Reagent cartridges slide into lanes 23 mm apart and must click home. Design the rail that stands between two lanes of their rack.

Datum, in mm: the face on which the flanges slide, and the rack's rear plate.
- Cartridge: flange 20 wide and 1.2 thick; wells 13 wide below it, but the two rear ones only 9.1.
- Front and rear plates are 133 apart, each with a 3.2 mm hole 5.4 below the sliding face, on the rail's centreline.
- A bought ball plunger, M4 x 9, sits crosswise 28.8 from the rear plate and 5.4 below the face. Its sleeve ends 4.75 from the lane's centre.
- Spikes pierce the foil with up to 24 N per rail; as they withdraw, the cartridge must stay down.
- Magnets pass 8.6 above the sliding face.
- 70% ethanol and ultraviolet light. 3,900 a year.

The section is the same along the whole lane, and 3,900 x 0.133 m = 519 m a year justify a die. So the rail is extruded in 6063-T6, sawn to 133 mm, drilled, tapped and anodised.

The lower block is 9 mm wide, which leaves 14 mm between rails for the 13 mm wells. A 2.6 mm web above it leaves 20.4 mm for the flange. The 6 mm cap overlaps the flange by at least 1.3 mm, so withdrawing spikes cannot lift the cartridge. The groove is 1.6 mm high for a 1.2 mm flange, and 5 mm cones at its front end lead the flange in.

The block is 9.4 mm deep. With 24 N at mid-length it sees 24 x 133 / 4 = 798 N mm, or 798 / (9 x 9.4² / 6) = 6 MPa.

Each end has an M3 thread. A crosswise M4 thread holds the ball plunger. Its sleeve stands 2.25 mm into the lane: the narrow wells pass it, while a reversed cartridge stops there.

The part in CadQuery (millimetres):

```python
"""Rack rail. x runs forward from mid-length: the rear plate is at x = -66.5, the sliding face at z = 131.4."""

import cadquery as cq

PITCH = {3: 0.5, 4: 0.7, 5: 0.8, 6: 1, 8: 1, 10: 1}  # M8 and M10 are fine
COMB_X = (216, 351)
COMB_T = 2
LANE_X = COMB_X[0] + COMB_T / 2, COMB_X[1] - COMB_T / 2
LANE_MID, LANE_HALF = sum(LANE_X) / 2, (LANE_X[1] - LANE_X[0]) / 2
LEDGE_Z, SHOULDER_Z, CAP_Z, LANE_SCREW_Z = 122, 131.4, (133, 136), 126  # a cartridge's flange runs between a rail's ledge and its cap
LEDGE_W, WEB_W, CAP_W, LEAD_IN_D = 9, 2.6, 6, 5
DETENT_PAST = 1.8
HOT_WELLS = (244, 232)

DETENT_X = HOT_WELLS[0] + DETENT_PAST


def tapped(sign, d, depth):
    """Blind threads; the drill goes on past them."""
    end = cq.Workplane("YZ", origin=(sign * LANE_HALF, 0, LANE_SCREW_Z))
    thread = end.circle(d / 2).extrude(-sign * depth)
    drill = end.circle((d - PITCH[d]) / 2).extrude(-sign * (depth + 3 * PITCH[d]))
    return thread.union(drill)


LANE_FLANK = [(LEDGE_W / 2, LEDGE_Z), (LEDGE_W / 2, SHOULDER_Z), (WEB_W / 2, SHOULDER_Z), (WEB_W / 2, CAP_Z[0]), (CAP_W / 2, CAP_Z[0]), (CAP_W / 2, CAP_Z[1])]
RAIL_SECTION = LANE_FLANK + [(-y, z) for y, z in LANE_FLANK[::-1]]
MOUTH_Z = (SHOULDER_Z + CAP_Z[0]) / 2


def lane_rail():
    rail = cq.Workplane("YZ").polyline(RAIL_SECTION).close().extrude(LANE_HALF, both=True)
    for sign in (-1, 1):
        rail = rail.cut(tapped(sign, 3, 8))
    detent_seat = (
        cq.Workplane("XZ", origin=(DETENT_X - LANE_MID, 0, LANE_SCREW_Z))
        .circle(4 / 2)
        .extrude(LEDGE_W / 2, both=True)
    )
    rail = rail.cut(detent_seat)
    for y in (-CAP_W / 2, CAP_W / 2):  # they lead the flange into its groove
        mouth = cq.Solid.makeCone(
            LEAD_IN_D / 2, 0, LEAD_IN_D / 2,
            pnt=cq.Vector(LANE_HALF, y, MOUTH_Z), dir=cq.Vector(-1, 0, 0),
        )
        rail = rail.cut(cq.Workplane(obj=mouth))
    return rail


result = lane_rail()
```
